- Lid of a rack power supply's case. It comes off for service and must be earthed through its screws.
- Datum: x from the middle, y from the front panel's face, z from the case's underside (mm).
- Front panel: its back is at y 5. A groove in it, 2.2 high (z 84.65 to 86.85), reaches forward to y 2.
- Case: 430 wide, top edges at z 85.
- Rear panel: outer face at y 243.5, with M3 threads at x ±35, ±105 and ±175, z 78.
- Terminal block on the rear panel: its top is at z 71 and must stay clear.
- Nothing may stand above z 88.
- Mass 0.5 kg at most.
- Indoors; 1,000 a year.

The mass limit picks the material. In 1 mm steel this lid would weigh over 0.8 kg. In 1.5 mm 5052 aluminium it is about 0.44 kg and about as stiff, since stiffness goes with the cube of thickness.

One bend is enough. The front edge slides into the groove, where 1.5 mm sheet has 0.35 mm of room above and below. The edge ends at y 2.5, half a millimetre short of the groove's bottom, so the lip can seat on the rear panel first. The sheet lies flat on the case, as wide as its 430 mm.

At the rear a 14 mm lip turns down to z 72.5. It holds six 3.4 mm holes for the M3 screws and stays 1.5 mm above the terminal block. The blank is laser-cut, bent at a 1.5 mm inner radius and powder-coated. Toothed washers under the screw heads bite through the coat and earth it.

The part in CadQuery (millimetres):

```python
"""Cover."""

import cadquery as cq

PANEL_T = 5
GROOVE_DEEP = 3
CLEAR = {3: 3.4, 4: 4.5, 6: 6.6}
CASE_W, CASE_D, CASE_H = 430, 245, 85
COVER_T = 1.5  # aluminium sheet, and its inner bend radius
COVER_LIP, COVER_SCREWS = 14, [(x, CASE_H - 7) for x in range(-175, 176, 70)]

top = CASE_H + COVER_T
front = PANEL_T - GROOVE_DEEP + 0.5
bend = 2 * COVER_T  # outer radius of the bend

cover = (
    cq.Workplane("YZ")
    .moveTo(CASE_D, top - COVER_LIP)
    .lineTo(CASE_D, top - bend)
    .tangentArcPoint((-bend, bend))
    .lineTo(front, top)
    .lineTo(front, CASE_H)
    .lineTo(CASE_D - bend, CASE_H)
    .tangentArcPoint((COVER_T, -COVER_T))
    .lineTo(CASE_D - COVER_T, top - COVER_LIP)
    .close()
    .extrude(CASE_W / 2, both=True)
)

screw_holes = (
    cq.Workplane("XZ", origin=(0, CASE_D, 0))
    .pushPoints(COVER_SCREWS)
    .circle(CLEAR[3] / 2)
    .extrude(COVER_T)
)

result = cover.cut(screw_holes)
```
